This upright carries the grinding head of a wafer grinder, 40 a year, and stands on a machined cast-iron bed in a room at 20 to 25 °C. From its sole and front face: two size 25 rails, 540 mm long, lie at ±130 mm, centred 545 mm up; a ball screw runs 20 mm behind the face in supports 419 and 704.5 mm up, its gearbox plate lies on top at 821 mm, a cable riser 250 mm wide hangs down inside, 118 mm behind the face, and above 58 mm a deck collar leaves 246 mm of depth and 388 mm of width. The face also carries a linear scale 86 mm to one side of the middle, centred 581 mm up; two end stops 75 mm to the other side, 322.5 and 782.5 mm up, with limit sensors between them at 363 and 742 mm; and a splash wall on six screws at ±172 mm. An oil pump hangs on the side next to the stops, by two screws 450 mm up. Grinding pushes the head up with 500 N, 414 mm before the face, and the slide's middle is 520 mm up; tilt may use only a small part of the 3 µm allowed across a 200 mm wafer, and a collision can reach 7.2 kN, the feed's 4.7 kN and the head's weight together.

Stiffness decides, not strength. The thrust acts 534 mm from the column's middle, so 500 N gives 267 N m. A plain box 240 mm deep and 370 mm wide with 22 mm walls has 222 × 10⁶ mm⁴. It tilts 5.7 µrad over 520 mm, or 0.6 µm across the wafer's radius; channel and windows add some. In the plain box, a collision's 3.8 kN m causes only 2.1 MPa.

The front wall is 32 mm thick for the rails. The screw lies in a channel 110 mm wide, close behind them. Two inner floors tie the walls, and an opening of 90 × 270 mm through all floors passes the riser. Three rear windows let the sand out.

The foot spreads to 480 mm, so its six M16 screws stand outside the box and are tightened from above.

Grey iron is cast on milled foam patterns, which spares pattern and core boxes for 40 a year. It is stress-relieved before machining. The sole is scraped square to the rails, and two dowel holes are reamed together with the bed.

The part in FreeCAD (millimetres):

```python
"""Column."""

import FreeCAD as App
import Part
from FreeCAD import Vector

CAST_PAD, CAST_R, CAST_EDGE, SPOT = 5, 8, 3, 2  # pads over the cast skin, inside and outside radii, depth of spot faces
BED = (1050, 580, 200)
BED_Z = 635
BED_TOP = BED_Z + BED[2]
COLUMN_X, COLUMN, COLUMN_WALL, COLUMN_FACE = 246, (240, 370, 821), 22, 32  # COLUMN_X: the face that carries the rails
COLUMN_FOOT, COLUMN_RIBS = (204, 480, 40), (270, 540)
COLUMN_BOLTS, COLUMN_DOWELS = [(x, y) for x in (30, 102, 174) for y in (-215, 215)], [(66, -215), (138, 215)]  # M16
COLUMN_DOWEL_D = 12
RECESS_W, RECESS_D, SUPPORT_PAD = 110, 54, (90, 44)  # channel for the ball screw, and the pads in it
WELL_X, WELL, COLUMN_WINDOW = 155, (90, 270), (150, 130)  # the well leads cables and hoses down through column and bed
FEED_DOWN, FEED_UP = -40, 85  # from buffer to buffer; new segments meet the chuck 5 short of the lower one, and the rest is for their wear
RAIL_Y = 130
RAIL_Z = 1380
RAIL_L = 540
RAIL_W = 23
RAIL_HOLES = [60 * k for k in range(-4, 5)]
RAIL_SHOULDER = (4, 8)
SUPPORT_AXIS = 34
SUPPORT_PITCH = 70
FIXED_HOLES = (10, 29)
SCREW_X = COLUMN_X + RECESS_D - SUPPORT_AXIS
SCREW_Z = 1520
SCREW_L = 260
FREE_L = 12
SUPPORT_Z = (SCREW_Z + sum(FIXED_HOLES) / 2, SCREW_Z - SCREW_L - FREE_L / 2)
NUT_Z = 1340
NUT_BLOCK = (85, 90, 50)
BUFFER = 20
BUFFER_Y = -75
STOP_BLOCK = (32, 38, 25)
STOP_SCREWS = (-11, 11)
STOP_ROD = (24, 110)
STOP_Z = (NUT_Z - STOP_ROD[1] + FEED_DOWN - BUFFER, NUT_Z + NUT_BLOCK[2] + STOP_ROD[1] + FEED_UP + BUFFER)
LIMIT_EYE, LIMIT_AHEAD = 6, 2  # from a sensor's screw to its sensing spot; it switches so far ahead of the buffer
LIMIT_Z = [z + side * (BUFFER + LIMIT_AHEAD + LIMIT_EYE) for z, side in zip(STOP_Z, (1, -1))]
LIMIT_HOLE, LIMIT_LEADS = 14, [(-86, z + side * 45) for z, side in zip(LIMIT_Z, (1, -1))]  # the sensors' leads pass into the column
SCALE_Y, SCALE_Z, SCALE, SCALE_HOLES, SCALE_PAD = 86, 1416, (18, 28.2, 458), (-217.5, 217.5), 2  # the saddle uncovers its screws in turn, and it draws out upward
FEED_PLATE_SCREWS = [(x, y) for x in (0, 70) for y in (-80, 80)]
OIL_PUMP_AT = (113, 450)
OIL_PUMP_HOLES = [(-98.5, 0), (98.5, 0)]
SPLASH_Z = 962
SPLASH_SCREWS = [(y, z) for y in (-172, 172) for z in (60, 360, 660)]
RISER_X = 364
RISER_EAR = (160, 25)
PITCH = {3: 0.5, 4: 0.7, 5: 0.8, 6: 1, 8: 1.25, 10: 1.5, 12: 1.75, 16: 2, 20: 2.5}  # ISO 261
CLEAR = {3: 3.4, 4: 4.5, 5: 5.5, 6: 6.6, 8: 9, 10: 11, 12: 13.5, 16: 17.5}  # ISO 273
COUNTERBORE = {3: 6.5, 4: 8, 5: 10, 6: 11, 8: 15, 10: 18, 12: 20, 16: 26}  # DIN 974
PX = Vector(1, 0, 0)
NX = Vector(-1, 0, 0)
NY = Vector(0, -1, 0)
PZ = Vector(0, 0, 1)
NZ = Vector(0, 0, -1)


def level(points, z=0, at=(0, 0)):
    return [(at[0] + x, at[1] + y, z) for x, y in points]


def block(xs, ys, zs):
    return Part.makeBox(xs[1] - xs[0], ys[1] - ys[0], zs[1] - zs[0], Vector(xs[0], ys[0], zs[0]))


def across(size, middle=0):
    return (middle - size / 2, middle + size / 2)


def along(shape, way):
    """The edges of a straight-edged shape that run along way."""
    return [e for e in shape.Edges if abs(e.tangentAt(e.FirstParameter).dot(way)) > 0.999]


def rounded_block(xs, ys, zs, way, radius):
    """A block with its four edges along way rounded."""
    shape = block(xs, ys, zs)
    return shape.makeFillet(radius, along(shape, way))


def drilled(shape, points, way, diameter, depth, point=False):
    """Holes into the face that looks toward way; a blind one ends in the drill's point."""
    holes = []
    for place in points:
        start = Vector(*place)
        hole = Part.makeCylinder(diameter / 2, depth, start, way * -1)
        if point:
            hole = hole.fuse(Part.makeCone(diameter / 2, 0, 0.3 * diameter, start - way * depth, way * -1))
        holes.append(hole)
    return shape.cut(holes)


def thread_sizes(thread):
    """Major diameter, pitch and tap drill of a coarse metric thread."""
    pitch = PITCH[thread]
    return thread, pitch, round(thread - pitch, 1)


def tapped(shape, points, way, thread, depth, core_depth=None):
    """Blind threads; the core hole goes three pitches deeper, or on to core_depth."""
    major, pitch, core = thread_sizes(thread)
    shape = drilled(shape, points, way, major, depth)
    return drilled(shape, points, way, core, core_depth or depth + 3 * pitch, point=True)


def counterbored(shape, points, way, thread, depth, sink=None):
    shape = drilled(shape, points, way, CLEAR[thread], depth)
    return drilled(shape, points, way, COUNTERBORE[thread], sink or thread + 1)


def column_room(low, top):
    """A cored room: its plan drawn out, with cast fillets at both ends."""
    deep, wide, _ = COLUMN
    front, back, channel = COLUMN_FACE, deep - COLUMN_WALL, RECESS_D + COLUMN_FACE
    side, inner = wide / 2 - COLUMN_WALL, RECESS_W / 2 + COLUMN_WALL
    plan = [
        (front, -side), (back, -side), (back, side), (front, side),
        (front, inner), (channel, inner), (channel, -inner), (front, -inner),
    ]
    outline = Part.makePolygon([Vector(x, y, low) for x, y in plan + plan[:1]])
    room = Part.Face(outline).extrude(Vector(0, 0, top - low))
    room = room.makeFillet(12, along(room, PZ))
    return room.makeFillet(CAST_R, [e for e in room.Edges if e.BoundBox.ZLength < 1])


def column_casting(stock=0):
    """A box with two floors; stock lies on the sole, the top and the pads, and on the face over its shoulders."""
    deep, wide, high = COLUMN
    face, floors = -stock - RAIL_SHOULDER[0] * bool(stock), (0, *COLUMN_RIBS, high - COLUMN_WALL)
    storeys = [(low + COLUMN_WALL, top) for low, top in zip(floors, floors[1:])]
    rooms = [column_room(*storey) for storey in storeys]
    full = (-stock, high + stock)

    body = block((face, deep), across(wide), full)
    body = body.makeFillet(25, [e for e in along(body, PZ) if e.CenterOfMass.x > deep - 1])

    foot_y, body_y, foot_top = COLUMN_FOOT[1] / 2, wide / 2, COLUMN_FOOT[2] + SPOT
    profile = [
        (-foot_y, -stock), (foot_y, -stock), (foot_y, foot_top), (body_y, foot_top),
        (body_y, 2 * COLUMN_FOOT[2]), (-body_y, 2 * COLUMN_FOOT[2]), (-body_y, foot_top), (-foot_y, foot_top),
    ]
    outline = Part.makePolygon([Vector(face, y, z) for y, z in profile + profile[:1]])
    foot = Part.Face(outline).extrude(Vector(COLUMN_FOOT[0] - face, 0, 0))
    foot = foot.makeFillet(CAST_R, [e for e in along(foot, PX) if abs(e.CenterOfMass.z - foot_top) < 0.01])
    column = body.fuse(foot).removeSplitter()

    recess = rounded_block(across(2 * (RECESS_D + CAST_PAD)), across(RECESS_W), full, PZ, CAST_R)
    well = rounded_block(across(WELL[0], WELL_X), across(WELL[1]), full, PZ, 15)
    column = column.cut([recess, well]).cut(rooms)

    windows = [  # core windows, which also take a sling
        rounded_block((deep - COLUMN_WALL, deep), across(COLUMN_WINDOW[0]), across(COLUMN_WINDOW[1], sum(storey) / 2), PX, 40)
        for storey in storeys
    ]
    column = column.cut(windows)

    pads = [
        rounded_block((RECESS_D - stock, RECESS_D + CAST_PAD), across(SUPPORT_PAD[0]), across(SUPPORT_PAD[1], z - BED_TOP), PX, CAST_EDGE)
        for z in SUPPORT_Z
    ]
    for x, z, _ in level(OIL_PUMP_HOLES, at=OIL_PUMP_AT):
        pads.append(Part.makeCylinder(11, 2 * CAST_PAD + stock, Vector(x, -wide / 2 + CAST_PAD, z), NY))
    return column.fuse(pads).removeSplitter()


def column_lands():
    """What stands on the column's face, as height and spans in y and z: the rails' shoulders and the scale's pad."""
    high, wide = RAIL_SHOULDER
    shoulders = [(high, across(wide, side * (RAIL_Y + (RAIL_W + wide) / 2)), across(RAIL_L, RAIL_Z - BED_TOP)) for side in (-1, 1)]
    return [*shoulders, (SCALE_PAD, across(SCALE[1] - 2.2, SCALE_Y), across(SCALE[2], SCALE_Z - BED_TOP))]


_, wide, high = COLUMN
rail_z, screw_z, foot = RAIL_Z - BED_TOP, SCREW_Z - BED_TOP, COLUMN_FOOT[2] + SPOT
column = column_casting()
column = column.fuse([block((-rise, 0), ys, zs) for rise, ys, zs in column_lands()]).removeSplitter()
column = counterbored(column, level(COLUMN_BOLTS, foot), PZ, 16, foot, SPOT)
column = drilled(column, level(COLUMN_DOWELS), NZ, COLUMN_DOWEL_D, foot)
column = tapped(column, [(0, y, rail_z + z) for y in (-RAIL_Y, RAIL_Y) for z in RAIL_HOLES], NX, 6, 15)
column = tapped(column, [(RECESS_D, y, screw_z + z) for y in across(SUPPORT_PITCH) for z in (*FIXED_HOLES, -SCREW_L - FREE_L / 2)], NX, 8, 18)
column = tapped(column, [(0, BUFFER_Y + y, z - BED_TOP + side * STOP_BLOCK[2] / 2) for y in STOP_SCREWS for z, side in zip(STOP_Z, (-1, 1))], NX, 6, 14)
column = tapped(column, [(0, BUFFER_Y, z - BED_TOP) for z in LIMIT_Z], NX, 3, 8)
column = drilled(column, [(0, y, z - BED_TOP) for y, z in LIMIT_LEADS], NX, LIMIT_HOLE, COLUMN_FACE + 2 * CAST_R)
column = tapped(column, [(-SCALE_PAD, SCALE_Y, SCALE_Z - BED_TOP + z) for z in SCALE_HOLES], NX, 4, 10)
column = tapped(column, [(0, y, SPLASH_Z - BED_TOP + z) for y, z in SPLASH_SCREWS], NX, 5, 12)
column = tapped(column, level(FEED_PLATE_SCREWS, high, (SCREW_X - COLUMN_X, 0)), PZ, 8, 15, COLUMN_WALL + CAST_R)
column = tapped(column, [(RISER_X + RISER_EAR[1] - COLUMN_X, side * RISER_EAR[0], high) for side in (-1, 1)], PZ, 6, 12)
column = tapped(column, [(x, -wide / 2 - CAST_PAD, z) for x, z, _ in level(OIL_PUMP_HOLES, at=OIL_PUMP_AT)], NY, 6, 12)

result = column
Part.show(result)
```
